One end of a robot's removable skin is held to a steel plate by two 12 × 4 mm magnets, and this part carries them. Take the plate's face as y = 0, with y negative toward the skin, x from the robot's centre line and z from the floor. The magnets touch the plate at x = −95, z = 113 and 137, and a 6.5 mm hole between them, at z = 125, can locate the skin. The skin's inside is barrel shaped: at that height its radius is 446 mm about an upright axis at x = 0, y = +405, so it is 33 mm away at x = −81 and 27 mm at x = −109. In height it bows at a radius of 717 mm, and is widest at z = 170. A hand may pull with 50 N. Indoors, 200 a year.

The difficult face is the one against the skin, curved both in plan and in height. Printing it in PA12 powder gives that seat directly, and a mould isn't worth buying for 200 a year.

The block is 28 mm wide and 46 mm high, so it is bonded to the skin over a broad area. Two pockets of 12.2 mm, 4 mm deep, set the glued magnets flush with the flat face. Between them stands a 6 mm peg, 6 mm long and tapered over its outer half. It takes sideways loads, which magnets resist poorly.

A slot 12 mm deep and 36 mm high runs right through from side to side. It saves powder and is open at both ends for cleaning, and it leaves 4 mm of wall behind the magnets.

The model, in CadQuery:

```python
"""Left end block. The plate's face lies at y = -300 here, not at y = 0; x and z are as in the brief."""

from math import sqrt
import cadquery as cq

SKIN_T = 3
SKIRT_Z = 48
HEIGHT = 383
BOW_R, BOW_AXIS = 450, 105  # the skin's outside is a barrel about an upright axis at y = +105
BOW_CROWN, BOW_WIDEST = 720, 170
MAGNET_D = 12
MAGNET_T = 4
END_MAGNET_Y, END_MAGNET_X, END_MAGNET_ZS = 300, 95, (113, 137)
PEG_D = 6
PEG_L = 6
END_PEG_Z = sum(END_MAGNET_ZS) / 2


def crowned(reach, crown, widest, z, inset=0):
    """How far a crowned face stands out at the height z."""
    return reach - crown + sqrt((crown - inset) ** 2 - (z - widest) ** 2)


def bow(inset=0):
    """The solid behind the front skins: a barrel about an upright axis."""
    low, high = SKIRT_Z - 30, HEIGHT + 30
    edge = lambda z: (crowned(BOW_R, BOW_CROWN, BOW_WIDEST, z, inset), z)
    return (
        cq.Workplane("XZ", origin=(0, BOW_AXIS, 0))
        .moveTo(0, low)
        .lineTo(*edge(low))
        .threePointArc(edge((low + high) / 2), edge(high))
        .lineTo(0, high)
        .close()
        .revolve(360, (0, 0, 0), (0, 1, 0))
    )


def peg():
    """A tapered peg that stands out of the block's rear face, and locates its skin in the steel that the magnets cling to."""
    return (
        cq.Workplane("XY", origin=(-END_MAGNET_X, -END_MAGNET_Y, END_PEG_Z))
        .polyline([(0, 0), (PEG_D / 2, 0), (PEG_D / 2, PEG_L / 2), (PEG_D / 2 - 1, PEG_L), (0, PEG_L)])
        .close()
        .revolve(360, (0, 0, 0), (0, 1, 0))
    )


def make_left_end_block():
    low, high = END_MAGNET_ZS[0] - 11, END_MAGNET_ZS[1] + 11
    holder = (
        cq.Workplane("XZ", origin=(-END_MAGNET_X, -END_MAGNET_Y, END_PEG_Z))
        .rect(28, high - low)
        .extrude(BOW_R - END_MAGNET_Y)
        .edges("|Y")
        .fillet(4)
        .intersect(bow(SKIN_T))
    )
    slot = (
        cq.Workplane("YZ", origin=(-END_MAGNET_X, -END_MAGNET_Y - 14, END_PEG_Z))
        .rect(12, high - low - 10)
        .extrude(20, both=True)
        .edges("|X")
        .fillet(3)
    )
    magnets = (
        cq.Workplane("XZ", origin=(0, -END_MAGNET_Y, 0))
        .pushPoints([(-END_MAGNET_X, z) for z in END_MAGNET_ZS])
        .circle((MAGNET_D + 0.2) / 2)
        .extrude(MAGNET_T)
    )
    return holder.cut(slot).cut(magnets).union(peg())


result = make_left_end_block()
```
